Inside a robot's wrist a bevel pinion needs a rigid support. The part sits between wrist body and forearm tube, and is clamped by the screws that join them.

All lengths are from the wrist's bend axis. The body's face is at 162 mm, with a 76 mm pilot bore 9 mm deep and a 70 mm bore in front of it. The forearm's face is at 168 mm, with an 84 mm pilot 8 mm deep. Sixteen M6 screws and one 6 mm clocking pin pass between them on a 110 mm circle. Both flanges are 126 mm in diameter.

The pinion runs in two bearings, 40 × 52 × 7 mm, which start at 40 and 105 mm. A circlip lies behind the second, then a 40 × 55 × 7 seal at 120 mm. The tooth force is 1.2 kN, 27 mm from the bend axis.

Wrist grease must not reach the forearm. 400 a year.

Two bearings and two pilots must share one axis, so the support is a single sleeve, turned from C45 bar and then drilled.

Its 126 mm flange is 6 mm thick and fills the gap between the two faces. A pilot on each side centres body, sleeve and forearm on each other. The screws and the clocking pin pass straight through.

The front tube is 64 mm outside. That leaves 3 mm all round in the body's 70 mm bore and a 6 mm wall over the bearings. They stand 65 mm apart, so the tooth force, which overhangs the front bearing by 17 mm, loads it only about a quarter more than the force itself.

A 49 mm bore between the seats gives both outer rings a shoulder. Behind the rear seat the bore widens in steps, 53, 55 and 57 mm, so bearing, circlip and seal all go in from the forearm's end. An O-ring groove in each pilot closes the outside path for grease.

The part in CadQuery (millimetres):

```python
"""Drive sleeve."""

import cadquery as cq

FIT = 0.04
CLEAR = {6: 6.6}

B6808_OD, B6808_WIDTH = 52, 7  # thin section bearing 40 x 52 x 7
SLIP_SEAT = B6808_OD + 0.01  # H6
SLEEVE_SEAL = (40, 55, 7)
CORD = 2
RING_DEPTH, RING_WIDTH = 0.8 * CORD, 1.3 * CORD  # an O-ring's groove: squeezed 20%, filled to 75%
WRIST_DOWEL = (6, 20)

NECK_AT = 162
TUBE_END = 168
END_R = 63
END_BORE = 84
WRIST_PCD, WRIST_COUNT, WRIST_SIZE, WRIST_START = 110, 16, 6, 11.25
SLEEVE_BEARINGS = (40, 105)
SLEEVE_D = 64
SLEEVE_PILOT = 76
EDGE = 0.5

PINION_CLIP = SLEEVE_BEARINGS[1] + B6808_WIDTH
SLEEVE_SEAL_AT = PINION_CLIP + 8
SLEEVE_RINGS = [(SLEEVE_PILOT, NECK_AT - 4), (END_BORE, TUBE_END + 3)]

near, far = SLEEVE_BEARINGS
near_end = near + B6808_WIDTH
seal_end = SLEEVE_SEAL_AT + SLEEVE_SEAL[2] + 1
pilot_at = NECK_AT - 8
top = TUBE_END + 6
tube_r = SLEEVE_D / 2
pilot_r = (SLEEVE_PILOT - FIT) / 2
spigot_r = (END_BORE - FIT) / 2
seat_r = SLIP_SEAT / 2
between_r = 49 / 2
clip_r = 53 / 2
seal_r = SLEEVE_SEAL[1] / 2
bore_r = 57 / 2

# (radius, z) along the stepped diameters, with their outer corners chamfered
outside = [
    (tube_r - EDGE, near), (tube_r, near + EDGE), (tube_r, pilot_at),
    (pilot_r - EDGE, pilot_at), (pilot_r, pilot_at + EDGE), (pilot_r, NECK_AT),
    (END_R - EDGE, NECK_AT), (END_R, NECK_AT + EDGE),
    (END_R, TUBE_END - EDGE), (END_R - EDGE, TUBE_END),
    (spigot_r, TUBE_END), (spigot_r, top - EDGE), (spigot_r - EDGE, top),
]
inside = [
    (seat_r + EDGE, near), (seat_r, near + EDGE), (seat_r, near_end),
    (between_r + EDGE, near_end), (between_r, near_end + EDGE),
    (between_r, far - EDGE), (between_r + EDGE, far),
    (seat_r, far), (seat_r, PINION_CLIP),
    (clip_r, PINION_CLIP), (clip_r, SLEEVE_SEAL_AT - EDGE), (clip_r + EDGE, SLEEVE_SEAL_AT),
    (seal_r, SLEEVE_SEAL_AT), (seal_r, seal_end - EDGE), (seal_r + EDGE, seal_end),
    (bore_r, seal_end), (bore_r, top - EDGE), (bore_r + EDGE, top),
]

sleeve = (
    cq.Workplane("XZ")
    .polyline(outside + inside[::-1])
    .close()
    .revolve(360, (0, 0, 0), (0, 1, 0))
)

for bore, at in SLEEVE_RINGS:
    groove = (
        cq.Workplane("XY", origin=(0, 0, at - RING_WIDTH / 2))
        .circle(bore / 2 + 5)
        .circle(bore / 2 - RING_DEPTH)
        .extrude(RING_WIDTH)
    )
    sleeve = sleeve.cut(groove)

# Wrist screws
screws = (
    cq.Workplane("XY", origin=(0, 0, NECK_AT))
    .polarArray(WRIST_PCD / 2, WRIST_START, 360, WRIST_COUNT)
    .circle(CLEAR[WRIST_SIZE] / 2)
    .extrude(TUBE_END - NECK_AT)
)

# Clocking dowel
dowel = (
    cq.Workplane("XY", origin=(0, 0, NECK_AT))
    .center(WRIST_PCD / 2, 0)
    .circle(WRIST_DOWEL[0] / 2)
    .extrude(TUBE_END - NECK_AT)
)

result = sleeve.cut(screws).cut(dowel)
```
